- The sloped nose under the sensor slot of an indoor robot. It hides the gap between a level plate that carries the lidar and a rubber safety edge near the floor.
- Heights are above the ground; distances are ahead of the robot's middle or to each side of its centre line.
- Four posts with M4 threads end at 110 mm: two 338 ahead and 75 to each side, two 108 ahead and 204 to each side.
- The lidar's plate lies on top and covers the middle back to 200 ahead. The lidar's lead passes down at 315 ahead. Round it, on a 30 mm square, four M3 screws go up into the lidar, with their heads under this part.
- The rubber edge ends 80 mm up, 378 ahead and 259 to each side, with corners cut off by 55 mm. It slopes at 55 degrees from level, and its foremost line is 383 ahead.
- A shoe must meet the rubber first. The floor plate inside reaches up to 80 mm.
- Seen from the front; 200 a year.

The rubber sets the slope, so I carry its 55 degrees on upward in 1.5 mm sheet steel. One laser-cut blank gets five flanges folded down: the front, two cut corners and two sides. Their ends are splayed to meet in mitres, which are welded and ground, because this is the face that visitors see.

The flanges' outer faces stop at 83 mm, which keeps their inner edges 2 mm above the floor plate. There the steel's foremost edge is 373 mm ahead, so a shoe touches rubber 10 mm earlier.

The top is level and rests on the four posts. The lidar's plate closes the middle, so this sheet needs only a horseshoe: a front band for the lidar's screws and its 14 mm lead hole, and two side legs out to the rear posts. At 200 a year, folding and four short welds cost less than a press tool.

The model, in FreeCAD:

```python
"""Lip. The robot's front is at -x, its middle at x = 0 and the ground at z = 0."""

import math
import FreeCAD as App
import Part
from FreeCAD import Vector

SIDES = (-1, 1)
SHEET, BEND = 1.5, 1.5  # sheet steel and its inner bend radius
CLEAR = {3: 3.4, 4: 4.5, 5: 5.5, 6: 6.6, 8: 9, 10: 11}  # clearance holes
LENGTH = 766
WIDTH = 528
REAR, FLANK = LENGTH / 2, WIDTH / 2
SLOT_END = -60
LIP_LOW, LIP_Z, LIP_INSET, LIP_CHAMFER, LIP_GAP = 71, 110, 28, 56, 2
LIP_END = 83
SLOT_POSTS = [(x, s * y) for x, y in ((-338, 75), (-108, 204)) for s in SIDES]
LIDAR_X = -315
LIDAR_SCREWS = 30
UP = Vector(0, 0, 1)
DOWN = Vector(0, 0, -1)


def grid(a, b, at=(0, 0)):
    """The corners of an a x b hole pattern; two holes if b is 0."""
    return [(at[0] + i * a / 2, at[1] + j * b / 2) for i in SIDES for j in (SIDES if b else (0,))]


def mirrored(half):
    """An outline that is symmetric about the x axis, from its half at -y."""
    return [*half, *((x, -y) for x, y in reversed(half))]


def polygon(points):
    """A flat face with these corners."""
    return Part.Face(Part.makePolygon([*points, points[0]]))


def edge_flange(middle, out, toward, width, leg, angle=90, t=SHEET, radius=BEND, splay=(0, 0)):
    """A bend and its leg on the edge of a sheet. middle: of that edge; out: the way the sheet ran; splay: how far the leg's tip widens at each end."""
    out = Vector(out).normalize()
    along = out.cross(toward)
    hinge = middle + toward * (radius + t / 2)
    root = [middle + along * (i * width / 2) + toward * (j * t / 2) for i, j in ((-1, -1), (1, -1), (1, 1), (-1, 1))]
    tip = [root[1] + out * leg + along * splay[1], root[0] + out * leg - along * splay[0]]
    blade = polygon([*root[:2], *tip]).extrude(toward * t)
    blade.rotate(hinge, along, angle)
    return [polygon(root).revolve(hinge, along, angle), blade]


LIP_SLOPE = math.atan2(LIP_Z + SHEET - LIP_LOW, LIP_INSET)
LIP_SETBACK = (BEND + SHEET) * math.tan(LIP_SLOPE / 2)


def lip_edge(inset):
    """The near half of the lip's outline, from the slot's end to the nose."""
    x, y, cut = -REAR + LIP_GAP + inset, -FLANK + LIP_GAP + inset, LIP_CHAMFER - inset * (2 - math.sqrt(2))
    return [(SLOT_END - 1, y), (x + cut, y), (x, y + cut)]


edge = lip_edge(LIP_INSET + LIP_SETBACK)
rim = [(-284, -160), (-259, -185), (-108, -185)]
leg = (LIP_Z + SHEET - LIP_END) / math.sin(LIP_SLOPE) - LIP_SETBACK
splay = leg * math.cos(LIP_SLOPE) * math.tan(math.pi / 8) + 0.7  # mitres, welded and ground
corners = [Vector(x, y, LIP_Z + SHEET / 2) for x, y in mirrored(edge)]

lip = polygon([Vector(x, y, LIP_Z) for x, y in mirrored([*rim, *edge])[::-1]]).extrude(UP * SHEET)
holes = [(x, y, CLEAR[4] / 2) for x, y in SLOT_POSTS]
holes.append((LIDAR_X, 0, 7))
holes += [(x, y, CLEAR[3] / 2) for x, y in grid(LIDAR_SCREWS, LIDAR_SCREWS, (LIDAR_X, 0))]
lip = lip.cut([Part.makeCylinder(r, SHEET + 2, Vector(x, y, LIP_Z - 1)) for x, y, r in holes])

for k, (a, b) in enumerate(zip(corners, corners[1:])):
    ends = (0 if k == len(corners) - 2 else splay, 0 if k == 0 else splay)
    flange = edge_flange((a + b) * 0.5, UP.cross(b - a), DOWN, (b - a).Length - 1, leg, math.degrees(LIP_SLOPE), splay=ends)
    lip = lip.fuse(flange).removeSplitter()

result = lip
Part.show(result)
```
